Inside a picking arm, a ball screw pushes a nut up and down a tube. Your part stops the nut from turning. Four per robot, 20 a year.

The tube has a 48 mm bore and a 2 mm wall. Heights count from the flat plate at the bottom of the nut's way; a plastic cap closes the top at 252 mm. The wall has three countersunk holes in line, at 27, 127 and 227 mm, for M3 x 6 screws put in from outside, heads sunk 0.25 mm. An acetal ring on the nut, 12 mm long, slides along your part between heights 5 and 237 mm. Its groove is 8.2 mm wide and reaches in to 17.4 mm from the tube's axis.

The head's offset and the hose twist the nut with up to 2 N·m. Some dew gets in, and nobody will grease it.

A straight bar along the wall is enough, and bright 8 x 4 mm flat bar needs only sawing and tapping. Stainless 304 stays smooth in the damp, which the acetal ring depends on.

Eight millimetres leaves 0.1 mm each side in the ring's groove. The back is flat, so its two edges bear in the round bore and the bar cannot rock when the screws pull it tight. Its front then stands 19.7 mm from the axis, clear of the groove's bottom.

The flanks work about 21.7 mm from the axis, so 2 N·m presses with 92 N. Over the 12 mm ring and 4 mm of height that is about 2 MPa, light for acetal.

Thickness also suits the screws: an M3 x 6 ends just short of the front face and cannot scrape the ring. The bar is 251 mm long, which covers the ring's whole way and leaves 1 mm between plate and cap.

The model, in CadQuery:

```python
"""Key bar. x = 0 on its back, whose edges bear in the tube's bore; z = 133 on the plate from which the brief counts heights."""

import cadquery as cq

RETAINER_T = 2
ROD_STROKE = 220
LANTERN_Z = 83
LANTERN_L = 48
ROD_NUT_Z = 137
ROD_NUT_L = 28
KEY_BAR, KEY_BAR_SCREW_Z = (4, 8), (160, 260, 360)  # thickness and width; z of the three screws

t, width = KEY_BAR
z0 = LANTERN_Z + LANTERN_L + RETAINER_T
z1 = ROD_NUT_Z + ROD_NUT_L + ROD_STROKE - 1

screw_holes = cq.Workplane("YZ").pushPoints([(0, z) for z in KEY_BAR_SCREW_Z]).circle(3 / 2).extrude(t)
bar = (
    cq.Workplane("XY", origin=(0, 0, z0))
    .box(t, width, z1 - z0, centered=(False, True, False))
    .cut(screw_holes)
)

result = bar
```
